Please design the conductor that joins one generator phase to its thyristor and two diodes, and spreads their heat. Coordinates are in mm, in the plane of the plate.

It lies on a thin insulating adhesive over a cooled land, x -24 to 24, y down to -38.5. Soldered on top:
- thyristor tab, 10.2 wide, x -23.6 to -8, centred on y = -13;
- diodes of 6.4 diameter at (3, -13) and (18, 2);
- an upright blade, 6.3 (along y) x 0.8, at (29, 11.4).

The boundary with the next phase runs through (-24, -6.5), (3, -6.5), (26, 16.5), (31.5, 16.5). Both sides keep 0.5 from it; 100 V, under resin. Clear two 6.2 mm square pillars at (0, -22) and (29, 0), and a frame-bolt boss of 9 radius at (0, -39.5).

Current is 20 A rms and heat 13 W, both continuous. We build 200,000 units a year, one plate in each.

One flat piece has to carry 20 A and spread 13 W, so I blank it from 0.8 mm copper ETP and tin it for soldering.

Up to x = 24 the plate takes all the land it can get. About 13 cm² lies on the adhesive, against 1.6 cm² for the bare thyristor tab. A round-ended notch, 20 mm wide, clears both the rear pillar and the bolt boss.

Towards the blade the edge follows the neighbour's line at 45°. Beyond x = 24 only a tongue 9.3 mm wide goes on, which clears the front pillar. The neck at the root of this tongue is the tightest place: 5.4 x 0.8 = 4.3 mm², or 4.7 A/mm².

The blade's slot is 6.9 x 1.1 mm, which gives it play and room for solder. It leaves 1.2 mm of copper at each end, one and a half thicknesses, enough for a clean punch. Corners are rounded to at least 1 mm, save the blunt inner one near (3, -7), where the edge turns to 45°: it has 0.5 mm.

CAD program (OpenSCAD, mm):

```openscad
// W plate.

$fn = 96;

BOLT_PITCH = 79;
LAND_LENGTH = 48;
LAND_WIDTH = 77;
LAND_R = 3;
LAND_NOTCH_Y = 27.5;
NOTCH_R = 10;  // clears the bolt boss and the rear pillar
NOTCH_BLEND = 2;
COPPER_T = 0.8;
COPPER_R = 1;
PHASE_GAP = 1;
PHASE_PITCH = 13;
PHASE_FRONT = 31.5;
MINUS_X = 3;
SOCKET_X = 40.5;
SOCKET_Y = 21.7;
BLADE_PITCH = 10.3;
TAIL_X = -11.5;
TAIL_SLOT = [6.9, 1.1];  // for the blade
tail = [SOCKET_X + TAIL_X, SOCKET_Y - BLADE_PITCH];
eps = 0.01;

// Rounds the outer corners of a 2D shape.
module smooth(r) {
    offset(r = r) offset(delta = -r) children();
}

// A slot along y between two centres.
module slot(y0, y1, r) {
    hull()
        for (y = [y0, y1])
            translate([0, y]) circle(r);
}

// A rounded rectangle with a notch round each bolt boss.
module notched(back, front, width, corner_r, notch_r, blend_r, notch_y) {
    smooth(blend_r)
        difference() {
            smooth(corner_r)
                translate([back, -width / 2]) square([front - back, width]);
            for (side = [1, -1])
                slot(side * notch_y, side * (notch_y + BOLT_PITCH), notch_r);
        }
}

// A band with round ends along a line of points.
module band(points, width) {
    for (i = [0 : len(points) - 2])
        hull()
            for (p = [points[i], points[i + 1]])
                translate(p) circle(d = width);
}

// The land's outline, drawn out to the stator's tails and parted from the V plate.
module phase_outline() {
    back = -LAND_LENGTH / 2;
    front = LAND_LENGTH / 2;
    y0 = -PHASE_PITCH / 2;
    y1 = SOCKET_Y - BLADE_PITCH / 2;
    parting = [
        [back - PHASE_GAP, y0],
        [MINUS_X, y0],
        [MINUS_X + y1 - y0, y1],
        [PHASE_FRONT + PHASE_GAP, y1]
    ];

    smooth(COPPER_R)
        difference() {
            notched(back, PHASE_FRONT, LAND_WIDTH, LAND_R, NOTCH_R, NOTCH_BLEND, LAND_NOTCH_Y);
            band(parting, PHASE_GAP);
            // the side of the other phases
            polygon(concat(parting, [
                [PHASE_FRONT + PHASE_GAP, LAND_WIDTH],
                [back - PHASE_GAP, LAND_WIDTH]
            ]));
            // in front of the land, below the tail; its corner rounds the inner corner
            smooth(COPPER_R)
                translate([front, tail[1] - (BLADE_PITCH - PHASE_GAP) / 2 - LAND_WIDTH])
                    square([LAND_LENGTH, LAND_WIDTH]);
        }
}

difference() {
    linear_extrude(COPPER_T) phase_outline();
    translate([tail[0], tail[1], -eps])
        linear_extrude(COPPER_T + 2 * eps)
            slot(-(TAIL_SLOT[0] - TAIL_SLOT[1]) / 2, (TAIL_SLOT[0] - TAIL_SLOT[1]) / 2, TAIL_SLOT[1] / 2);
}
```
